- Design the bearing for one pivot pin of a swinging centrifuge bucket. It sits in the rotor's aluminium plate. Datum: the pin's axis; "out" is away from the rotor's centre.
- Pin: 17-4PH stainless, 3.94 mm, greased. It has a 0.5 mm root radius at a 5.4 mm shoulder, which bears on the bearing's face. It ends 3.4 mm beyond the shoulder, the last 1.2 mm rounded.
- Plate: 5.5 mm thick, its top 2 mm above the pin's axis. A slot runs through it, 6.7 mm long in the outward direction and 2.7 mm wide, with round ends. On the pin's side it is open over 5.8 mm. On the far side a round-bottomed pocket, 5 mm wide and 4.9 mm deep from the top, takes the pin's tip.
- The bearing slides onto the pin first; both are then lowered into the plate together.
- Pull: 625 N outward. The pin must not lift out in use, yet must come out with hand tools for cleaning.
- The same part should serve left and right.
- 4,800 a year.

A closed eye keeps the pin captive, so the bearing itself must come out of the plate. I make it a flat T of 17-4PH sheet, 2.5 mm thick and bought aged. Laser cutting gives the outline; a mill then rounds the tongue's ends to 1.35 mm radius, to bear fully in the slot.

The tongue is 6.6 mm long, too long to slip out through the 5.8 mm opening. A head 14 x 3 mm rests on the plate. The tail reaches under the plate and is tapped across for an M2.5 screw, whose head lies 0.25 mm below the plate and stops the bar lifting out. Its chamfered corners lead it into the slot.

The eye is 4 mm, with 0.5 mm leads on both faces to make room for the pin's root radius; that also lets one part serve either side. The radius runs out to 2.47 mm from the pin's axis, and the pull shifts the pin 0.03 mm in the eye, so the leads' rim has to lie at 2.50 mm. With 0.4 mm leads it would lie at 2.40 mm and meet the radius before the shoulder seats; the eye's corner would also bear on the radius, which there still stands 0.5 - √(0.5² - 0.1²) = 0.010 mm proud of the pin. The tongue's flat faces end 2.46 mm from the axis, where its round ends begin, so the rim nicks their edges about 0.01 mm deep. The nicks are deburred before plating, and the shoulder bears above and below the eye. Pressure in the eye is 625 / (3.94 x 1.5) = 106 MPa. Nickel plating guards against galling on the similar steel of the pin.

The model, in CadQuery:

```python
"""Bearing bar. Origin: the eye; X points away from the rotor's axis. One shape serves both sides of a bucket. The yoke is the rotor's plate."""

import cadquery as cq

PIVOT_DROP = 2
YOKE_T = 5.5
BAR_L, BAR_T, BAR_H, BAR_ROUND = 14, 2.5, 3, 0.5
BAR_OUT = 4.5
TONGUE_L = 6.6
SLOT_W = 2.7
EYE_D, EYE_LEAD = 4, 0.5  # reamed, plated and greased; the leads clear the pin's root radius
KEEPER_D = 2.5
KEEPER_HEAD = 4.5
KEEPER_PLAY, TAIL_LEAD = 0.25, 1  # the head slips in clear of the coated yoke; the tail's chamfers lead the tongue into its slot
KEEPER_Z = PIVOT_DROP - YOKE_T - KEEPER_PLAY - KEEPER_HEAD / 2
TAIL_Z = KEEPER_Z - KEEPER_D

slot = (
    cq.Workplane("XY", origin=(0, 0, TAIL_Z))
    .slot2D(TONGUE_L, SLOT_W)
    .extrude(PIVOT_DROP - TAIL_Z)
)
tongue = (
    cq.Workplane("XY", origin=(0, 0, TAIL_Z))
    .box(TONGUE_L, BAR_T, PIVOT_DROP - TAIL_Z, centered=(True, True, False))
    .edges("|Y and <Z")
    .chamfer(TAIL_LEAD)
    .intersect(slot)
)
head = (
    cq.Workplane("XY", origin=(BAR_OUT - BAR_L / 2, 0, PIVOT_DROP))
    .box(BAR_L, BAR_T, BAR_H, centered=(True, True, False))
    .edges("|Y and >Z")
    .fillet(BAR_ROUND)
)

bar = (
    tongue.union(head)
    .copyWorkplane(cq.Workplane("XZ", origin=(0, -BAR_T / 2, 0)))
    .cskHole(EYE_D, EYE_D + 2 * EYE_LEAD, 90)
    .copyWorkplane(cq.Workplane("ZX", origin=(0, BAR_T / 2, 0)))
    .cskHole(EYE_D, EYE_D + 2 * EYE_LEAD, 90)
    .copyWorkplane(cq.Workplane("XZ", origin=(0, -BAR_T / 2, KEEPER_Z)))
    .hole(KEEPER_D)
)

result = bar
```
